- Closes an actuator's tube at the rear and ties its thrust bearing to the rear mounting pin.
- Datum: the tube's rear end face, positive rearward. Tube 80 outside, 74 bore.
- A snap ring in the bore ends at -4.
- Clamp ring, rear face at -5.5: four M4 threads on 31.5 radius at 45°, and a 3 mm dowel at 270° on the same radius, reaching 0.2.
- Bearing plate, 49 mm across, rear face at -3.5: four M4 threads on 18.5 radius at 0°.
- Bearing, 26 mm outside, from -4.5 to 3.5. Behind it the pin's head, 25.8 x 2, then its 19.95 shank.
- The shank's cross hole is at 21.5; keep 10 mm round it free for the machine's fork.
- Pull: 2,000 N from the plate's screws to the pin's head. Push bypasses the cap.
- IP54, screws included. Make 1,500 yearly.

In pull this cap is the link between bearing plate and pin, so I check the floor that holds the pin's head. It is 4.5 mm thick: 2,000 / (pi x 26 x 4.5) = 5.4 MPa in shear. Aluminium is ample. I turn it from 6061-T6, mill the counterbores, drill the dowel hole in a jig and anodise, leaving the face that seats on the tube bare for earthing.

A 26 mm pocket takes bearing and pin head, and a 20 mm bore lets the shank out. The shank has 0.05 mm of clearance there, so it goes in with retaining compound all round, which seals it. A spigot 3.8 long enters the tube and stops 0.2 short of the snap ring. Its groove, 71.7 at the root, squeezes a 1.5 mm O-ring by 23%. The flange is 79.5, just inside the tube's outline.

A shallow recess, 52 x 0.6, clears the bearing plate, so the flange seats on the tube. The two rings of four screws are turned 45 degrees to each other. Their 8 mm counterbores are 7.5 deep, room for a sealing washer under each head. The cap ends 10 mm behind the tube, clear of the fork.

The model, in CadQuery:

```python
"""Rear cap.

Z points rearward from the spigot's front face, which lies at -3.8 from the tube's rear end.
Sizes ending in _AT or _END are counted from the tube's front end, 193 ahead of its rear end.
"""

import math
import cadquery as cq

TUBE_D, TUBE_L = 80, 193
GEAR_SEAT_D = 74
THRUST_BEARING = (10, 26, 8)  # 7000 A
THRUST_AT = 188.5
DOWEL_ANGLE = 270
DOWEL_HOLE_D = 3.15
DOWEL_HOLE_DEPTH = 5
REAR_CAP_AT, REAR_CAP_END, REAR_CAP_D = 189.2, 203, 79.5
CAP_RECESS_D, CAP_RECESS_L = 52, 0.6  # clears the bearing plate
REAR_CAP_L = REAR_CAP_END - REAR_CAP_AT
REAR_CAP_GROOVE = (71.7, 1, 2)
RING_SCREW_R, BEARING_SCREW_R, REAR_SCREWS = 31.5, 18.5, 4
RING_SCREW_START = 45  # between the bearing screws
CLEARANCE_D = 4.5
COUNTERBORE_D = 8
COUNTERBORE_DEPTH = 7.5
REAR_PIN_AT = THRUST_AT + THRUST_BEARING[2]
REAR_PIN_D = 20
REAR_PIN_HEAD_L = 2
SPIGOT_L, POCKET_L = TUBE_L - REAR_CAP_AT, REAR_PIN_AT + REAR_PIN_HEAD_L - REAR_CAP_AT
REAR_CAP_OUTSIDE = [(GEAR_SEAT_D - 0.06, 0, 0.3), (GEAR_SEAT_D - 0.06, SPIGOT_L), (REAR_CAP_D, SPIGOT_L, 0.2), (REAR_CAP_D, REAR_CAP_L, 0.8)]
REAR_CAP_INSIDE = [
    (CAP_RECESS_D, 0), (CAP_RECESS_D, CAP_RECESS_L), (THRUST_BEARING[1] + 0.02, CAP_RECESS_L, 0.4), (THRUST_BEARING[1] + 0.02, POCKET_L),
    (REAR_PIN_D, POCKET_L, 0.4), (REAR_PIN_D, REAR_CAP_L, 0.2)]


def chamfered(contour, inside=False):
    """A contour's (diameter, z) points with its chamfers cut; its ends run into the faces."""
    step = 2 if inside else -2
    run = [(contour[0][0] + step, contour[0][1]), *contour, (contour[-1][0] + step, contour[-1][1])]
    points = []
    for before, (d, z, *size), after in zip(run, run[1:], run[2:]):
        for near in (before, after) if size else ():
            share = size[0] / math.hypot((near[0] - d) / 2, near[1] - z)
            points.append((d + (near[0] - d) * share, z + (near[1] - z) * share))
        if not size:
            points.append((d, z))
    return points


def revolved(points):
    """The solid of a closed half section's (radius, z) points, turned about Z."""
    return cq.Workplane("XZ").polyline(points).close().revolve(360, (0, 0, 0), (0, 1, 0))


def drilled(d, depth):
    """A blind hole from z = 0 with its 118 degree point and a chamfered mouth."""
    return revolved([(0, 0), (d / 2 + 0.4, 0), (d / 2, 0.4), (d / 2, depth), (0, depth + 0.3 * d)])


section = chamfered(REAR_CAP_OUTSIDE) + chamfered(REAR_CAP_INSIDE, True)[::-1]
cap = revolved([(d / 2, z) for d, z in section])

root_d, start, width = REAR_CAP_GROOVE
cap = cap.cut(cq.Workplane("XY", origin=(0, 0, start)).circle(TUBE_D / 2).circle(root_d / 2).extrude(width))

for radius, start_angle in ((RING_SCREW_R, RING_SCREW_START), (BEARING_SCREW_R, 0)):
    cap = (
        cap.faces(">Z").workplane(origin=(0, 0, 0))
        .polarArray(radius, start_angle, 360, REAR_SCREWS)
        .cboreHole(CLEARANCE_D, COUNTERBORE_D, COUNTERBORE_DEPTH)
    )

dowel_hole = (
    drilled(DOWEL_HOLE_D, DOWEL_HOLE_DEPTH)
    .translate((RING_SCREW_R, 0, 0))
    .rotate((0, 0, 0), (0, 0, 1), DOWEL_ANGLE)
)
result = cap.cut(dowel_hole)
```
